Three leads, each 3.0 mm across and 6 mm apart in a level row, leave a sealed controller room and enter a carbon arm tube. This part closes the passage against IPX6 jets and takes the strain off the leads' soldered ends. The plugs, up to 15.6 x 8.1, are already on the leads when it is fitted.

Measure from the shoulder where the tube's socket ends. On the room's side is a chamber with full-round ends, 24.2 wide and 22.4 high, centred on the tube's axis and the middle lead, and 5.5 deep at its shallowest. On the other side is the 25.2 socket; the tube, 25 outside and 23 inside, stops 1.0 from the shoulder and stays there. Air from -20 to 45 °C. Plan for 4,000 modules a year.

The plugs are far larger than the leads' holes, so the seal has to close round the leads from the side. I split it through the row of leads into two like halves, which one mould makes. Silicone stays soft at -20 °C.

The body is 0.6 larger than the chamber in both directions, so pushing it in presses the halves together. The holes are 2.7 for leads of 3.0, which seals and grips them. An 0.8 chamfer helps the body in. It is 3.5 long, inside the 5.5 available.

A 25 mm flange, 1.2 thick, lies between shoulder and tube. The tube's end squeezes it to 1.0, which seals the joint and keeps the grommet from moving along the leads.

CAD program (build123d, mm):

```python
"""Grommet. One of two like halves, which close round the leads; z = 0 lies on the socket's shoulder."""

from build123d import *

TUBE_D = 25
CHAMBER_W = 24.2
CHAMBER_H = 22.4
LEAD_D, LEAD_PITCH = 3, 6
GROMMET_L, GROMMET_FLANGE, GROMMET_SQUEEZE = 3.5, 1.2, 0.3
ABOVE = (Align.CENTER, Align.CENTER, Align.MIN)

with BuildPart() as grommet:
    with BuildSketch():
        SlotOverall(CHAMBER_W + 2 * GROMMET_SQUEEZE, CHAMBER_H + 2 * GROMMET_SQUEEZE)
    extrude(amount=-GROMMET_L)
    chamfer(grommet.edges().group_by(Axis.Z)[0], 0.8)
    Cylinder(TUBE_D / 2, GROMMET_FLANGE, align=ABOVE)
    with GridLocations(LEAD_PITCH, 0, 3, 1):
        Hole((LEAD_D - GROMMET_SQUEEZE) / 2)
    split(bisect_by=Plane.XZ, keep=Keep.BOTTOM)

result = grommet.part
```
